A welding robot stands on a steel frame with four legs. Each leg needs a foot that spreads its load and ties it to the workshop floor.

- The leg is a 70 mm square tube, wall 4, outer corners rounded 8. It is welded upright to the foot, and its top end is welded shut as well.
- One M12 floor anchor holds each foot. A 19 mm socket must get on to its nut beside the tube.
- When the arm brakes hard, an anchor pulls up with as much as 2 kN.
- The foot may reach at most 130 mm outward from the leg's centre, in either direction.
- People kick and handle it; the floor is swept and sometimes wet.
- 1,200 a year.

The anchor has to sit outside the tube, so the foot is a square plate set off-centre under the leg. It is 140 by 140 and reaches 90 mm outward from the leg's centre and 50 mm inward, which leaves a 15 mm ledge for the weld on the inner sides.

The 14 mm anchor hole lies 65 mm out from the leg's centre both ways. That is 30 mm from the tube's faces, enough for the socket. At 2 kN the plate bends about the tube's corner: 2,000 N × 46 mm over a section 162 wide and 10 thick gives about 34 MPa, so 10 mm of S235 is ample.

A 10 mm hole under the tube lets hot air out when the last weld closes it. A flat outline with two holes suits laser cutting. Tumbling takes off the sharp edges, the corners are rounded 8, and paint follows after welding.

The part in CadQuery (millimetres):

```python
"""Stand foot. The origin is the middle of the plate's underside; the leg's centre is at x = y = -20, and +x and +y point outward."""

import cadquery as cq

PAD_W, PAD_T, PAD_SHIFT, ANCHOR_D, ANCHOR_AT = 140, 10, 20, 14, 45

result = (
    cq.Workplane("XY")
    .box(PAD_W, PAD_W, PAD_T, centered=(True, True, False))
    .edges("|Z")
    .fillet(8)
    .cut(cq.Workplane("XY").center(ANCHOR_AT, ANCHOR_AT).circle(ANCHOR_D / 2).extrude(PAD_T))
    .cut(cq.Workplane("XY").center(-PAD_SHIFT, -PAD_SHIFT).circle(10 / 2).extrude(PAD_T))
)
```
